A mobile robot charges by backing against a dock. Please design the contact piece that the dock's sprung pin presses on. Each robot has two, one per pole, so 200 a year.

The piece lies flat on a plastic face, long side level. Two M3 × 6 screws come from behind through 3 mm of plastic, 60 mm apart on the piece's centre line. One of them also clamps the charging lead's ring tag, through a brass sleeve 4 mm across, 3.2 mm in the bore and 3 mm long. The plastic is only 2.7 mm thick at this screw, so the sleeve, which stands on the back of the piece, is 0.3 mm proud of it and the tag never bears on plastic. The other pole's centre line is 18 mm away.

It carries 5 A at 29.2 V for hours. The robot may stop up to 25 mm to either side of the pin. The surface is wiped with disinfectant and must keep a good contact through daily docking.

Brass conducts well, takes a thread and is easily plated, so I cut the strip from 3 mm C260 and nickel plate it against tarnish and cleaning fluid.

It is 80 mm long and 10 mm wide with round ends. The pin's 25 mm either way stays between the screws at ±30 mm, so it never rides over a screw end. At 10 mm wide, 8 mm of plastic remains between the poles.

The M3 holes are tapped straight through the strip. A 6 mm screw uses 3 mm in the plastic and 3 mm in the brass, so its end is only just level with the front, and a screw may be 0.24 mm too long. The screw without the lead therefore needs a 0.5 mm washer under its head; the lead's tag draws the other one back in the same way. No nut or head stands in the pin's way. Beside a hole 7 × 3 = 21 mm² remains, and 5 A is then about 0.24 A/mm². The lead's sleeve has π/4 × (4² − 3.2²) = 4.5 mm² and carries about 1.1 A/mm², so heating is no concern.

The model, in CadQuery:

```python
"""Charging strip."""

import cadquery as cq

SIDES = (-1, 1)  # left, right
STRIP = (80, 10, 3)
STRIP_HOLES = 30


strip = (
    cq.Workplane("XY")
    .slot2D(*STRIP[:2])
    .extrude(STRIP[2])
    .faces(">Z")
    .workplane(origin=(0, 0, 0))
    .pushPoints([(i * STRIP_HOLES, 0) for i in SIDES])
    .hole(3)
)

result = strip
```
